A swinging gear sector drives a generator spindle through a one-way clutch. This pinion sits round that clutch.

Datum: spindle axis, lower face of the clutch.

- Sector: 148 teeth, module 1.5, 20° pressure angle, centre 138 away, teeth from height 1 to 9.
- Clutch: 32 outside, 10 high; its inner ring is 18.5 across and must stay free.
- An idler gear that must not touch stands 47.25 from the axis, with a tip radius of 18, over the whole height.
- Another gear begins at 12.
- Motion: about 62° each way, up to 1.5 times a second.
- Worst torque: 5.3 N m, when someone forces the hand crank backwards.
- Above water, in spray, with waterproof grease.
- Yearly need: one.

The centre distance fixes the tooth count: 2 × 138 / 1.5 - 148 = 36. The tip radius is then 28.5, and the idler passes 0.75 away. Teeth are thinned by 0.1 for backlash.

Stainless 303 resists spray without a coating that would alter the fit, and it cuts well. The blank is turned and the teeth are hobbed.

At 27 pitch radius, 5.3 N m puts 196 N on a tooth. Over the 8 mm of contact that is 196 / (8 × 1.5 × 0.38) = 43 MPa of bending.

The clutch is pressed from below into a pocket 10 deep, 0.02 under its size. A 1 mm lip with a 29 opening stops it by its outer ring only. The rim under the teeth is 9 thick, so it backs the clutch firmly. The total height of 11 leaves 1 to the gear above.

The model, in CadQuery:

```python
"""Lower pinion."""

from math import acos, cos, pi, radians, sin, tan
import cadquery as cq

lead_in = 0.4
tight = 0.02  # interference of the clutch in its pocket
module, pressure_angle, backlash = 1.5, 20, 0.1
teeth = 36
pitch_r = module * teeth / 2
tip_r = pitch_r + module
root_r = pitch_r - 1.25 * module
clutch_od = 32
clutch_w = 10
pinion_lip, pinion_lip_d = 1, 29
pinion_w = clutch_w + pinion_lip


def polar(r, angle):
    return (r * cos(angle), r * sin(angle))


def roll(r):
    base = pitch_r * cos(radians(pressure_angle))
    lean = acos(min(base / r, 1))
    return tan(lean) - lean


def half_angle(r):
    """Half the angle that a tooth spans at radius r."""
    return (pi * module / 2 - backlash) / (2 * pitch_r) + roll(pitch_r) - roll(r)


def gear_section():
    """The outline of the gear, with involute teeth, the first on +x."""
    radii = [root_r + (tip_r - root_r) * k / 4 for k in range(5)]
    pitch = 2 * pi / teeth
    section = cq.Workplane("XY").moveTo(*polar(root_r, -half_angle(root_r)))
    for i in range(teeth):
        a = i * pitch
        rising = [polar(r, a - half_angle(r)) for r in radii]
        falling = [polar(r, a + half_angle(r)) for r in reversed(radii)]
        section = (
            section.spline(rising[1:], includeCurrent=True)
            .threePointArc(polar(tip_r, a), falling[0])
            .spline(falling[1:], includeCurrent=True)
            .threePointArc(
                polar(root_r, a + pitch / 2),
                polar(root_r, a + pitch - half_angle(root_r)),
            )
        )
    return section.close()


result = (
    gear_section()
    .extrude(pinion_w)
    .faces("<Z")
    .workplane(origin=(0, 0, 0))
    .cboreHole(pinion_lip_d, clutch_od - tight, clutch_w)  # N6 for the clutch
    .faces("<Z")
    .edges(cq.selectors.RadiusNthSelector(0))
    .chamfer(lead_in)
)
```
